Between a copper block at 65 K and another at 14 K, a refrigerator needs a gas-tight tube in which its smaller displacer runs. The blocks have facing sockets of 40.6 mm, 10 mm deep in the lower one and 9 mm in the upper, with floors 111 mm apart. Measured up from the lower socket floor, two 38 mm PTFE seal rings sweep the stretch from 78.5 to 108.5 mm, 72 times a minute. They are fitted from above, through a 38.4 mm hole in the upper block. The displacer itself is 37.8 mm across. Helium inside reaches 25 bar above the vacuum outside, and the tube may leak no more than 0.5 W into the colder block. The yearly need is 400.

Strength and heat leak pull the wall in opposite directions. Stainless steel 304 conducts poorly when cold, so it can be thick enough to machine. A 0.8 mm wall over 86 mm leaks about 0.3 W, and its hoop stress is 2.5 × 38 / (2 × 0.8) = 59 N/mm².

Both ends thicken to 40.5 mm outside, which leaves 0.05 mm all round in the sockets for brazing. Ramps 3 mm long join thick to thin without a sharp step.

The tube is bored and thinned from both ends, and the 38 mm bore is honed after brazing, so the seal rings get a true, smooth wall. At the top the bore flares to 38.9 mm over 1.5 mm. That is wider than the 38.4 mm hole above, so the rings meet no edge on their way in. The flare begins 1 mm above the highest ring position, so the rings never run into it.

The part in build123d (millimetres):

```python
"""Second cylinder."""

from build123d import *

BORE_2 = 38
WALL_2 = 0.8
COLLAR_2 = 40.5
STATION_1_Z = 217
STATION_2_Z = 63
STATION_FLOOR = 12
STATION_SOCKET = 10
SWEEP = 40
MOUTH_FLARE = 0.45
MOUTH_L = 1.5
FLOOR_1, FLOOR_2 = STATION_1_Z + STATION_FLOOR, STATION_2_Z + STATION_FLOOR
TOP_2 = FLOOR_1 - 3
TUBE_2_L = TOP_2 - FLOOR_2 - SWEEP
bore_d = BORE_2
wall = WALL_2
collar = COLLAR_2
length = TUBE_2_L
top_collar = TOP_2 - STATION_1_Z

with BuildPart() as p:
    low, high, ramp = STATION_SOCKET, length - top_collar, 3
    r, thin, thick = bore_d / 2, bore_d / 2 + wall, collar / 2
    with BuildSketch(Plane.XZ):
        Polygon((r, 0), (thick, 0), (thick, low), (thin, low + ramp), (thin, high - ramp), (thick, high), (thick, length),
                (r + MOUTH_FLARE, length), (r, length - MOUTH_L), align=None)  # the flared mouth leads the seal rings in
    revolve()

result = p.part
```
